This part joins six valves and seven hoses in a benchtop protein transfer instrument. Each of its two channels, A and B, draws buffer or water to a fill pump and drains to a shared waste hose.

Datum is a point on the vertical steel wall behind it; x right, y up. The wall has M4 nuts at (-37, -30) and (37, 30). Valve centres for A are buffer (-10, -18), water (-10, 18) and drain (-29, 4); B's are mirrored in x. Each flange is 18 x 31 mm, with 3 mm ports 4 mm above and below its centre and M3 screws at 12 mm. Buffer, water and waste hoses come from the left, the four pump hoses from above, on M6 elbows with 5 mm of thread.

Salty buffer up to 65 °C, 5 mL/s, 1 bar at the drains. 2,000 a year.

The block needs six valved ways between seven hoses. I mill it from PP, which stands the buffer. A mould would need crossing cores 5 mm thick and up to 73 mm long.

Each of the seven straight galleries starts at a hose, so no drilled end needs a plug. Their 5 mm bore is also the tapping size for the M6 elbows, and carries 5 mL/s at 5000 / 19.6 = 255 mm/s.

The galleries lie in two layers. The three shared lines run across, 14.5 mm from the back; the four pump lines run down at 6.5 mm. Where they cross, 8 - 5 = 3 mm of PP parts them. Drillings of 3 mm lead from each valve port to the layer it needs.

The valve screws get brass inserts, since PP threads would creep under the seals' steady push. At 30 mm thickness their holes end 5 mm above the upper layer. The 84 x 70 mm face carries all six flanges, and two 4.5 mm holes take the wall screws.

The part in CadQuery (millimetres):

```python
"""Manifold. Two valves a channel let buffer or water to its fill pump; the third shuts its drain, so that it can't siphon to waste."""

from math import radians, tan
import cadquery as cq

MANIFOLD = (84, 70, 30)
MANIFOLD_SCREWS = [(-37, -30), (37, 30)]
VALVE_X, VALVE_Y, VALVE_PORT, VALVE_SCREW = 10, 18, 4, 12
GALLERY_D, FEED_Z, OUTLET_Z, DRAIN_X, PORT_D, TAP_DEPTH, INSERT = 5, 14.5, 6.5, 29, 3, 8, (4, 6)


def slope(angle):
    return tan(radians(angle))


VALVES = [(s * x, y) for s in (-1, 1) for x, y in ((VALVE_X, -VALVE_Y), (VALVE_X, VALVE_Y), (DRAIN_X, VALVE_PORT))]  # buffer, water, drain of A and B
VALVE_SCREWS = [(x, y + s * VALVE_SCREW) for x, y in VALVES for s in (-1, 1)]
FEED_Y = VALVE_Y + VALVE_PORT
VALVE_PORTS = [((x, row), FEED_Z if abs(row) in (0, FEED_Y) else OUTLET_Z) for x, y in VALVES for row in (y - VALVE_PORT, y + VALVE_PORT)]
GALLERIES = {  # mouth, the way that it looks, depth
    "buffer": ((-MANIFOLD[0] / 2, -FEED_Y, FEED_Z), (-1, 0, 0), 54),
    "water": ((-MANIFOLD[0] / 2, FEED_Y, FEED_Z), (-1, 0, 0), 54),
    "waste": ((-MANIFOLD[0] / 2, 0, FEED_Z), (-1, 0, 0), 73),
    "fill A": ((-VALVE_X, MANIFOLD[1] / 2, OUTLET_Z), (0, 1, 0), 51),
    "fill B": ((VALVE_X, MANIFOLD[1] / 2, OUTLET_Z), (0, 1, 0), 51),
    "drain A": ((-DRAIN_X, MANIFOLD[1] / 2, OUTLET_Z), (0, 1, 0), 29),
    "drain B": ((DRAIN_X, MANIFOLD[1] / 2, OUTLET_Z), (0, 1, 0), 29)}


def mouth(name):
    at, out, _ = GALLERIES[name]
    return cq.Plane(origin=at, xDir=(0, 0, 1), normal=out).location


def tapped(d, thread, core, depth):
    """A drilled and tapped hole that runs down from z = 0."""
    return (
        cq.Workplane("XZ")
        .polyline([(0, 0), (d / 2, 0), (d / 2, -thread), (core / 2, -thread), (core / 2, -depth), (0, -depth - core / 2 * slope(20))])
        .close()
        .revolve(360, (0, 0, 0), (0, 1, 0))
    )


p = cq.Workplane("XY").box(*MANIFOLD, centered=(True, True, False))
for name, (_, _, depth) in GALLERIES.items():
    p = p.cut(cq.Workplane(obj=tapped(6, TAP_DEPTH, GALLERY_D, depth).val().moved(mouth(name))))

p = p.faces(">Z").workplane(origin=(0, 0, 0))
for z in (FEED_Z, OUTLET_Z):
    p = p.pushPoints([at for at, port_z in VALVE_PORTS if port_z == z]).hole(PORT_D, MANIFOLD[2] - z)
p = p.pushPoints(VALVE_SCREWS).hole(INSERT[0], INSERT[1] + 2)
p = p.pushPoints(MANIFOLD_SCREWS).hole(4.5)

result = p
```
